One support in a robot's nose has to hold three devices in line: a 180 g lidar, a 60 g camera and a service socket. Positions are ahead of the axle and above the ground. It bolts to the front of a bulkhead at 311, which has two M5 threads 100 up and 25 to each side of the centre line. The lidar's 58 mm square base is centred at 410, with its underside 171 up, close under a deck whose underside is at 172. Two M4 screws come down through its rear edge at 387, 23 to each side, and its leads leave below at 400. The camera's back stands at 432, with M3 threads 131 up and 22 to each side. The socket needs a 16 mm panel hole in that same plane, 76 up. Cables fill the space between, up to 162. Yearly need 500; dry, with driving shocks.

The devices sit on two planes at right angles, and the bulkhead gives a third, so the bracket is one strip bent twice into a bridge. It goes up the bulkhead, forward under the deck and down behind the nose. Its underside is at 168, which clears the cables.

3 mm S355, laser cut, bent and zinc plated, is stiff enough for a quarter of a kilo and takes the lidar's M4 threads without nuts. The strip is 80 wide, so the lidar's base rests on it over its full width. Bends have an inner radius of 3.

All holes are cut in the flat: 5.5 for the bulkhead's screws, 22 for the lidar's leads, 3.4 for the camera and 16.25 for the socket. The front leg runs down to 62, which leaves 6 mm of steel below the socket's hole.

CAD program (FreeCAD, mm):

```python
"""Nose bracket."""

import FreeCAD as App
import Part
from FreeCAD import Vector

BUTTON_HOLE_D = 16
HATCH_Z = 76
LIDAR_X = 410
LIDAR_Z = 171
THIN = 5
FRONT_BULKHEAD_X = 306
BRACKET_W, NOSE_BRACKET_X, NOSE_SCREW_Z, CAMERA_SCREW_Z = 80, 432, 100, 131
LIDAR_PITCH = 46


def bent_strip(points, thickness, width):
    """A strip along Y whose middle runs up, across and down through (x, z) points, bent at an inner radius of one thickness."""
    (x0, z0), (_, top), (x1, _), (_, z1) = points
    half = thickness / 2
    outer = [Vector(x0 - half, 0, top + half), Vector(x1 + half, 0, top + half)]
    inner = [Vector(x1 - half, 0, top - half), Vector(x0 + half, 0, top - half)]
    profile = [
        Vector(x0 - half, 0, z0), *outer, Vector(x1 + half, 0, z1),
        Vector(x1 - half, 0, z1), *inner, Vector(x0 + half, 0, z0),
    ]
    face = Part.Face(Part.makePolygon(profile + profile[:1]))
    face.translate(Vector(0, -width / 2, 0))
    strip = face.extrude(Vector(0, width, 0))
    for corners, radius in ((outer, 2 * thickness), (inner, thickness)):
        edges = [e for e in strip.Edges if any((e.CenterOfMass - c).Length < 0.001 for c in corners)]
        strip = strip.makeFillet(radius, edges)
    return strip


BRACKET_SHEET = 3
MID = BRACKET_SHEET / 2
NOSE_BRACKET = [(FRONT_BULKHEAD_X + THIN + MID, NOSE_SCREW_Z - 12), (FRONT_BULKHEAD_X + THIN + MID, LIDAR_Z - MID), (NOSE_BRACKET_X - MID, LIDAR_Z - MID), (NOSE_BRACKET_X - MID, HATCH_Z - 14)]
LIDAR_SCREWS = [(LIDAR_X + x, y) for x, y in ((-LIDAR_PITCH / 2, LIDAR_PITCH / 2), (-LIDAR_PITCH / 2, -LIDAR_PITCH / 2))]
NOSE_BRACKET_HOLES = [
    *[(0, 12, y, 5.5) for y in (25, -25)],
    *[(1, x - NOSE_BRACKET[1][0], y, 4) for x, y in LIDAR_SCREWS],
    (1, LIDAR_X - 10 - NOSE_BRACKET[1][0], 0, 22),  # the lidar's leads
    *[(2, NOSE_BRACKET[2][1] - CAMERA_SCREW_Z, y, 3.4) for y in (22, -22)],
    (2, NOSE_BRACKET[2][1] - HATCH_Z, 0, BUTTON_HOLE_D + 0.25),
]
points = NOSE_BRACKET
thickness = BRACKET_SHEET
width = BRACKET_W
pierced = NOSE_BRACKET_HOLES

part = bent_strip(points, thickness, width)
for leg, along, y, d in pierced:
    start = Vector(points[leg][0], y, points[leg][1])
    end = Vector(points[leg + 1][0], y, points[leg + 1][1])
    way = (end - start).normalize()
    at = start + way * along
    normal = Vector(-way.z, 0, way.x)
    part = part.cut(Part.makeCylinder(d / 2, 2 * thickness, at - normal * thickness, normal))

result = part
Part.show(result)
```
